- A small window under each arm of a quadcopter: it lets the position lamp shine down and carries the lamp's board.
- 400,000 a year (four per craft); outdoors, dry, 0 to 40 °C.
- Datum: middle of the window, z = 0 at the arm's outer face, z inward.
- Window: slot with round ends, 9.2 x 3.8 mm, through a 1 mm wall.
- Behind the wall: 12.2 mm between two ribs along x, 7.6 mm between the side walls.
- Board: 12 x 6.4 x 0.8 mm, corners 0.8, outward face at z = 2.2; two 1.2 mm holes at (4.6, ±1.6). Posts end 0.05 mm above its back.
- Lamp and resistor stand on the board's outward face and need 6 x 2 x 0.9 mm.
- No load beyond its own weight and the board's. It must not fall out.

The lens goes in from behind, so a flange wider than the window keeps it there without glue. The nose is 9 x 3.6 mm, 0.1 mm clear all round, and as long as the wall is thick, so it ends flush. A 0.3 mm chamfer leads it in.

The flange copies the board's 12 x 6.4 mm outline and is 1.2 mm thick, which brings the board to z = 2.2. A pocket of 7.6 x 2.2 mm, 1 mm deep, takes the lamp and leaves 1.2 mm of clear plastic in front of it.

Two 1 mm pegs enter the board's holes. They are 0.7 mm tall, so they stay below the board's back and clear of the posts. Both stand at one end, so a board turned end for end won't seat.

Clear polycarbonate takes knocks that would crack acrylic. All features point along z, so a plain two-part mould makes it.

The part in build123d (millimetres):

```python
"""Lamp lens. z = 0 on its outer face."""

from build123d import *

THIN = 1.0  # length of the nose, equal to the arm's wall, and depth of the pocket
SHUT_OFF = 3.0
LAMP_L = 12
LAMP_W = 6.4
LAMP_T = 0.8
LAMP_Z = 2.2
LENS_L, LENS_W = 9, 3.6
LAMP_CORNER = 0.8
LAMP_PEGS = [(4.6, 1.6), (4.6, -1.6)]
LAMP_PEG_D = 1
LEAD_IN = 0.3


def discs(spots, d, z):
    return Sketch([Face(Wire.make_circle(d / 2, Plane(origin=(s[0], s[1], z)))) for s in spots])


with BuildPart() as lens:
    with BuildSketch():
        SlotOverall(LENS_L, LENS_W)
    extrude(amount=THIN)
    chamfer(lens.edges().group_by(Axis.Z)[0], LEAD_IN)
    with BuildSketch(Plane.XY.offset(THIN)):
        RectangleRounded(LAMP_L, LAMP_W, LAMP_CORNER)
    extrude(amount=LAMP_Z - THIN)
    with BuildSketch(Plane.XY.offset(LAMP_Z)):
        SlotOverall(LENS_L - 1.4, LENS_W - 1.4)
    extrude(amount=-THIN, mode=Mode.SUBTRACT)
    extrude(discs(LAMP_PEGS, LAMP_PEG_D, LAMP_Z), amount=LAMP_T - 0.1, taper=SHUT_OFF)

result = lens.part
```
